Under the deck of a small MRI needle robot, a scissor lift ends in a 3.97 mm brass pin. Two identical cheeks, one on each side of the scissor, hang from the deck and hold that pin. Design the cheek.

Take the pin's axis as the datum. The deck's underside is 7.7 mm above it. The deck is 12 mm thick and has M3 clearance holes 6.5 mm in front of and behind the pin, on the cheek's mid-plane; its nylon screws reach 7 mm below the underside. The pin is bonded in at assembly. The scissor is 12.8 mm wide at the pin and turns between the cheeks, whose two rows of deck holes lie 18.9 mm apart. Together the two cheeks carry about 20 N downward and 10 N along the deck. The robot needs four cheeks a year.

A flat plate does this job, so each cheek is laser-cut from 6 mm acrylic sheet. That thickness leaves 1.5 mm on each side of an M3 thread in its edge. It also leaves 12.9 mm between the cheeks, only 0.1 mm more than the scissor's width, so the sheet is first thicknessed to 6 mm within 0.1 mm; as sold it can be several tenths thicker and would pinch the scissor.

The plate is 24 mm long and reaches from the deck down to 6 mm below the pin, which leaves 4 mm of material under the hole. Its lower corners are chamfered by 3 mm. The pin hole is reamed to 4 mm, a slip fit with room for the bond.

Two M3 threads enter from the top edge, 6.5 mm to each side of the pin and 8 mm deep for the screws' 7 mm. About 3 mm of acrylic remains between thread and pin hole. The 5 N along the deck at each cheek acts 7.7 mm below it and tips the plate with 39 N mm. The long top edge bears on the deck for 12 mm to each side of the pin, where the 10 N downward alone withstands 120 N mm, so the plate does not rock on its screws.

CAD program (CadQuery, mm):

```python
"""Deck cheek. Two of them hold the front scissor's top pin.

It is drawn lying flat: the pin's axis is the z axis, and the deck lies toward +y.
"""

import cadquery as cq

SIDES = (-1, 1)
SHEET = 6
PITCH = 0.5  # M3
LEAD_IN = 0.3
LIFT_BORE = 4
DECK_DROP = 7.7  # the deck's underside above the scissors' top pins
CHEEK_L = 24
CHEEK_BELOW = 6
CHEEK_CHAMFER = 3
CHEEK_SCREW_X = 6.5
SCREW_D = 3
THREAD_DEPTH = 8


def tapped(at, d, depth):
    """A blind tapped hole from its mouth toward -y, with its tap drill's run-out and point."""
    drill_d = d - PITCH
    drill_depth = depth + 1.6 * PITCH
    return (
        cq.Workplane("XY", origin=at)
        .polyline([
            (0, 0),
            (d / 2, 0),
            (d / 2, -depth),
            (drill_d / 2, -depth),
            (drill_d / 2, -drill_depth),
            (0, -drill_depth - 0.3 * drill_d),
        ])
        .close()
        .revolve(360, (0, 0), (0, 1))
    )


cheek = (
    cq.Workplane("XY", origin=(0, -CHEEK_BELOW, 0))
    .box(CHEEK_L, DECK_DROP + CHEEK_BELOW, SHEET, centered=(True, False, False))
    .edges("|Z and <Y")
    .chamfer(CHEEK_CHAMFER)
    .faces(">Z")
    .workplane(origin=(0, 0, SHEET))
    .cskHole(LIFT_BORE, LIFT_BORE + 2 * LEAD_IN, 90)
)

for side in SIDES:
    cheek = cheek.cut(tapped((side * CHEEK_SCREW_X, DECK_DROP, SHEET / 2), SCREW_D, THREAD_DEPTH))

result = cheek
```
